- Swinging knife that shears branches as a climbing head runs up a trunk of 120 to 250 mm. One works on the left, one on the right, as mirror images.
- Pivot: fixed 20 mm pin between plates 52 mm apart. Bushes: 20 x 23 mm, with 30 mm flanges 1.5 mm thick.
- Drive: a pinion of module 2.5 with 19 teeth, 14 mm wide, 45 mm from the pin at mid height. A vane actuator swings it 50° each way, and so turns the knife with 12.5 N m.
- Two skids, each 38 x 12 x 5 mm with one M4 screw, must hold the edge 4 mm off the bark.
- Load: 8.7 kN downward near the tip, about 145 mm from the pin.
- Resin, rain, frost. 80 a year; members regrind them.

Blade, hub and gear teeth are one investment casting in 42CrMo4. Carving that curve from a block would waste most of it, and a joint at the root would sit close to where the stress is worst.

The blade is an arc of 114 mm radius over 77°, 50 mm high, thinning from 14 to 7 mm. At the root the branch bends it at 158 MPa and twists it at about 255 MPa, at most 470 MPa combined. Where the bevels begin it is higher, by estimate up to 750 MPa, so it is hardened to 48 HRC.

Both long edges are ground at 30° from the outer face, which puts the edge next to the bark. Being alike above and below, the knife turns over to serve the other side, so one pattern does for both.

The 36 mm hub is 48.6 mm long, which leaves 0.4 mm of play with the bush flanges. Seventeen-tooth gearing suits the 45 mm centres. Only the teeth that mesh are cast. They are thinned by 0.15 mm and the pinion's by 0.1 mm, which gives 0.25 mm of backlash. Pockets 1 mm deep keep the skids from turning.

The part in CadQuery (millimetres):

```python
"""Upper blade, about the middle of its pin."""

import math
import cadquery as cq

# A side knife about its pivot: x runs along its root, y toward the trunk. Angles are those of its arc, from the root.
# One casting serves left and right.
RADIUS = 114  # of the inner face
FACE = 25  # from the pivot to that face
SWEEP = 77
THICK = (14, 11, 7)  # at root, middle and tip
EDGE_ANGLE = 30
RUN_OUT = 15  # where the full edge starts
SPACERS = (45, 71)
SKEW = 0  # of the line from its pivot to its pinion; this and the headings count from the actuator's x axis, toward the trunk
SHUT = 142  # its heading with the vane on the inner stop, a little inside a 120 mm trunk

KNIFE_H, KNIFE_LAND, KNIFE_TIP_R, KNIFE_BLEND = 50, 0.6, 5, 8
RUN_OUT_PAST = 4  # a bevel runs out in a cone, so much wider than the root is thick
SPACER_L, SPACER_W, SPACER_T, SPACER_R = 38, 12, 5, 3  # skids that hold the edge 4 mm off the bark
POCKET_DEEP = 1
POCKET_PLAY = 0.3
GEAR_M, KNIFE_Z, PINION_Z, GEAR_W, ROOT_R = 2.5, 17, 19, 14, 0.8  # teeth from actuator to knife
KNIFE_BACKLASH, SECTOR_START = 0.3, -36  # the knife's teeth are cast, from this angle on
BUSH, BUSH_LEAD = (20, 23, 16.5, 30, 1.5), 1  # bore, outside, length, flange, flange thickness
HUB_D, HUB_L = 36, 48.6  # between the bushes' flanges
VANE_HALF = 50
FLANGE_SEAT = BUSH[3] + 1


def polar(r, angle, about=(0, 0)):
    return about[0] + r * math.cos(math.radians(angle)), about[1] + r * math.sin(math.radians(angle))


def half_tooth(module, teeth, r, backlash):
    """Half the angle of an involute tooth at radius r, in degrees; 20 degree pressure angle."""
    pitch, involute = module * teeth / 2, lambda a: math.tan(a) - a
    base = pitch * math.cos(math.radians(20))
    return math.degrees((math.pi * module - backlash) / (4 * pitch) + involute(math.radians(20)) - involute(math.acos(min(base / r, 1))))


def spur_teeth(teeth, root, angles, backlash):
    """A root circle with a tooth at each of these angles."""
    tip, base = GEAR_M * (teeth + 2) / 2, GEAR_M * teeth / 2 * math.cos(math.radians(20))
    radii = [base + (tip - base) * f for f in (0, 0.15, 0.4, 0.7, 1)]
    rise, fall = [[polar(r, s * half_tooth(GEAR_M, teeth, r, backlash)) for r in radii] for s in (-1, 1)]
    tooth = (
        cq.Workplane("XY")
        .lineTo(*rise[0])
        .spline(rise[1:], includeCurrent=True)
        .threePointArc((tip, 0), fall[-1])
        .spline(fall[-2::-1], includeCurrent=True)
        .close()
        .extrude(GEAR_W / 2, both=True)
    )
    gear = cq.Workplane("XY").circle(root).extrude(GEAR_W / 2, both=True)
    for angle in angles:
        gear = gear.union(tooth.rotate((0, 0, 0), (0, 0, 1), angle))
    # the teeth all stand below the x axis
    return (
        gear.edges("|Z")
        .filter(lambda e: math.hypot(e.Center().x, e.Center().y) < root + 0.01 and e.Center().y < -0.5)
        .fillet(ROOT_R)
    )


def blade_point(angle, out=0):
    """So far outside the inner face of a side knife."""
    return polar(RADIUS + out, angle - 90, (0, FACE + RADIUS))


def on_blade(angle, out=0):
    """A plane on a side knife: z points to the trunk, x along the pivot."""
    return cq.Plane(origin=(*blade_point(angle, out), 0), xDir=(0, 0, 1), normal=(*polar(1, angle + 90), 0))


def knife_teeth():
    """The angles of a knife's teeth: it meshes when it is shut and the vane is on its inner stop."""
    pitch = 360 / KNIFE_Z
    first = SKEW - SHUT + (SKEW + 180 + VANE_HALF) * PINION_Z / KNIFE_Z + pitch / 2
    return [angle for angle in (first % pitch - k * pitch for k in range(KNIFE_Z)) if SKEW - SHUT - 1.5 * pitch < angle < SECTOR_START]


# Blade and hub
hub = HUB_D / 2
knife = (
    cq.Workplane("XY")
    .moveTo(*blade_point(0))
    .threePointArc(blade_point(SWEEP / 2), blade_point(SWEEP))
    .lineTo(*blade_point(SWEEP, THICK[2]))
    .threePointArc(blade_point(SWEEP / 2, THICK[1]), blade_point(0, THICK[0]))
    .lineTo(-hub, 0)
    .lineTo(-hub, FACE - (hub - 1))
    .tangentArcPoint((-1, FACE), relative=False)
    .close()
    .extrude(KNIFE_H / 2, both=True)
    .union(cq.Workplane("XY").circle(hub).extrude(KNIFE_H / 2, both=True))
)
knife = knife.edges("|Z").edges(cq.selectors.NearestToPointSelector((hub, FACE - THICK[0], 0))).fillet(KNIFE_BLEND)
knife = knife.faces(">Y").edges("not |Z").fillet(KNIFE_TIP_R)

# What is taken from the outer face along each edge; it lies in the plane of the run-out, whose cone it ends in
reach, lean = THICK[0] + RUN_OUT_PAST, math.tan(math.radians(EDGE_ANGLE))
top = KNIFE_H / 2 + 0.2
run_out = cq.Plane(
    origin=(*blade_point(RUN_OUT), 0),
    xDir=(*polar(1, RUN_OUT - 90), 0),
    normal=(*polar(1, RUN_OUT + 180), 0),
)
for way in (1, -1):
    section = [
        (KNIFE_LAND - 0.2 * lean, way * top),
        (reach, way * top),
        (reach, way * (KNIFE_H / 2 - (reach - KNIFE_LAND) / lean)),
    ]
    for centre, angle in ((-RADIUS, SWEEP), (reach, 180)):
        knife = knife.cut(cq.Workplane(run_out).polyline(section).close().revolve(angle, (centre, 0), (centre, 1)))

knife = knife.union(spur_teeth(KNIFE_Z, hub, knife_teeth(), KNIFE_BACKLASH))

# The bore of the hub, its lead-ins, and its faced ends
bore, lead, faced = BUSH[1], BUSH_LEAD, FLANGE_SEAT
upper_half = [
    (bore / 2, HUB_L / 2 - lead),
    (bore / 2 + lead, HUB_L / 2),
    (faced / 2, HUB_L / 2),
    (faced / 2, KNIFE_H / 2),
    (0, KNIFE_H / 2),
]
knife = knife.cut(
    cq.Workplane("XZ")
    .polyline(upper_half + [(x, -z) for x, z in reversed(upper_half)])
    .close()
    .revolve(360, (0, 0), (0, 1))
)

# Spacer pockets and their screw holes
for angle in SPACERS:
    floor = on_blade(angle, POCKET_DEEP)
    pocket = cq.Sketch().rect(SPACER_L + POCKET_PLAY, SPACER_W + POCKET_PLAY).vertices().fillet(SPACER_R)
    knife = knife.cut(cq.Workplane(floor).placeSketch(pocket).extrude(SPACER_T))
    knife = knife.cut(cq.Workplane(floor).circle(4 / 2).extrude(-THICK[0]))

result = knife
```
